Three plate racks stand on a seat plate beside a robot's column. The plate's inner end is held above the robot's base by two of these supports.
- Datum: the base's top face, at the axis of an M8 x 30 screw that comes up through its 12 mm floor.
- A 6 mm dowel stands 9 mm out of the base, 20 mm from that axis.
- The seat plate's underside must lie 109.5 mm up. Two countersunk M6 x 20 screws come down through its 9.53 mm, one above the M8 screw and one above the dowel.
- Room about the M8 axis: 38 mm toward the dowel, 14 mm away from it, 20 mm to either side.
- Load: three racks of 115 N and an arm pushing down with 177 N, 522 N in all. One support should bear it alone.
- The whole machine may weigh 60 kg.
- 600 a year.

Compression asks for almost nothing. Through the lower holes the section is 766 mm², so 522 N gives 0.7 MPa. What sets the section is room for two screws or a screw and a dowel, 20 mm apart. A stock flat bar of 44.45 x 19.05 mm has that room and leaves 5.5 mm of metal beside the M8 thread, so only the ends need work.

The bar is 6061-T6 aluminium, sawn and then faced to 109.5 mm, because legs of unequal length would tilt the seat plate. A leg weighs 0.24 kg; in steel it would be 0.71 kg.

In the lower end, the M8 hole is 26 mm deep for 18 mm of screw. The dowel hole is 6.2 mm, 0.1 mm free a side, and 14 mm deep, so the dowel cannot bottom before the end face seats. In the upper end, two M6 holes run 15 mm deep, for 10.5 mm of screw.

The model, in CadQuery:

```python
"""Dock leg, drawn upside down: the origin is the M8 axis on the base's top face, x points to the dowel, and the seat plate's end lies at z = -109.47."""

import cadquery as cq

PLATE_T = 9.53
SKIN = 3
DECK_Z = 170
SKIRT_ROWS = [(33, 28), (124, 14), (135, 1.5), (139.5, 1)]  # only the first height, 33, counts here: the underside of the base's floor lies SKIN above it
FRAME_Z = SKIRT_ROWS[0][0] + SKIN
FRAME_TOP = DECK_Z - SKIN
FRAME_T = PLATE_T
LEG_BAR, LEG_PITCH = (44.45, 19.05), 20
DOCK_Z = FRAME_Z + 12

second_hole = 6.2

leg_screws = (
    cq.Workplane("XY", origin=(0, 0, DOCK_Z - FRAME_TOP))
    .pushPoints([(0, 0), (LEG_PITCH, 0)])
    .circle(6 / 2)
    .extrude(FRAME_T + 15)
)

leg = (
    cq.Workplane("XY")
    .center(LEG_PITCH / 2, 0)
    .rect(*LEG_BAR)
    .extrude(-(FRAME_TOP - FRAME_T - DOCK_Z))
    .faces(">Z")
    .workplane(origin=(0, 0, 0))
    .pushPoints([(0, 0)])
    .hole(8, 26)
    .pushPoints([(LEG_PITCH, 0)])
    .hole(second_hole, 14)
    .cut(leg_screws)
)

result = leg
```
